A robot's wrist joint turns on one crossed roller bearing. This ring holds the bearing in its housing and carries the joint's seal.

All heights are from the housing's face, which is 146 mm across.
- The bearing's outer ring, 120 mm across, stands 6 mm proud and must be clamped firmly.
- The housing has eight M5 threads on a 133 mm circle.
- The seal is 90 x 110 x 7 mm, with grease inside and powder outside.
- The moving hand sweeps past 14 mm up.
- For zeroing, a 4 mm gauge pin enters the rim 5 mm deep, 6 mm up, midway between two screws.
- The joint is tipped with up to 110 N m.

The ring rides at the end of the arm, so weight counts. 100 a year.

It is a plain ring at the far end of an arm, so it is turned from aluminium 6061 and then drilled.

A 120 mm recess takes the proud bearing ring, and its floor presses on it 6 mm up. The ring's underside stays 0.2 mm off the housing, so the screws clamp the bearing and not the housing face. Liquid sealant fills this gap, to keep powder out and grease in. Above the floor a 110 mm bore, 7 mm deep, takes the whole seal. That puts the top at 13 mm, 1 mm below the hand.

The hand would strike raised heads, so eight counterbores 5.5 mm deep sink them. From 110 N m the worst screw sees 4 × 110 / (8 × 0.133) = 410 N, little for an M5. The gauge hole is drilled into the rim.

The part in CadQuery (millimetres):

```python
"""Bend cap. z runs up along the joint's axis, and the housing's face lies at z = 45."""

import cadquery as cq

CLEAR = {3: 3.4, 4: 4.5, 5: 5.5, 6: 6.6, 8: 9, 10: 11, 12: 13.5, 16: 17.5, 20: 22}  # clearance holes, ISO 273
SINK = {4: (7.5, 4.5), 5: (9.5, 5.5), 6: (11, 6.5), 8: (14, 9), 10: (18, 11), 12: (20, 13)}  # counterbores for ISO 4762: across, deep
CLAMP_GAP = 0.2
ZERO_HOLE = (4, 5)  # across, deep: one lies on each side of every seam, and at the axis's zero a gauge with two pins enters both
BEVEL_BACK = 35
WRIST_PCD = 133
WRIST_ROLLER = (80, 120, 16)
WRIST_SEAL = (90, 110, 7)
BEND_D = 146
BEND_FACE, CAP_TOP = 45, 58

NECK_SHOULDER = BEVEL_BACK + WRIST_ROLLER[2]
BEND_CAP = [
    (WRIST_ROLLER[1] / 2, BEND_FACE + CLAMP_GAP),
    (BEND_D / 2, BEND_FACE + CLAMP_GAP),
    (BEND_D / 2, CAP_TOP),
    (WRIST_SEAL[1] / 2, CAP_TOP),
    (WRIST_SEAL[1] / 2, NECK_SHOULDER),
    (WRIST_ROLLER[1] / 2, NECK_SHOULDER),
]

cap = (
    cq.Workplane("XZ")
    .polyline(BEND_CAP)
    .close()
    .revolve(360, (0, 0, 0), (0, 1, 0))
)
cap = cap.faces("<Z").edges().chamfer(0.5)
cap = cap.faces(">Z").edges(cq.selectors.RadiusNthSelector(0)).chamfer(0.5)
cap = cap.faces(">Z").edges(cq.selectors.RadiusNthSelector(-1)).chamfer(1)

cap = (
    cap.faces(">Z")
    .workplane(origin=(0, 0, CAP_TOP))
    .polarArray(WRIST_PCD / 2, 180 / 8, 360, 8)
    .cboreHole(CLEAR[5], *SINK[5])
)

d, depth = ZERO_HOLE
zero_hole = (
    cq.Workplane("XY", origin=(0, -BEND_D / 2, CAP_TOP - 7))
    .polyline([(0, -2), (d / 2, -2), (d / 2, depth), (0, depth + 0.3 * d)])
    .close()
    .revolve(360, (0, 0, 0), (0, 1, 0))
)

result = cap.cut(zero_hole)
```
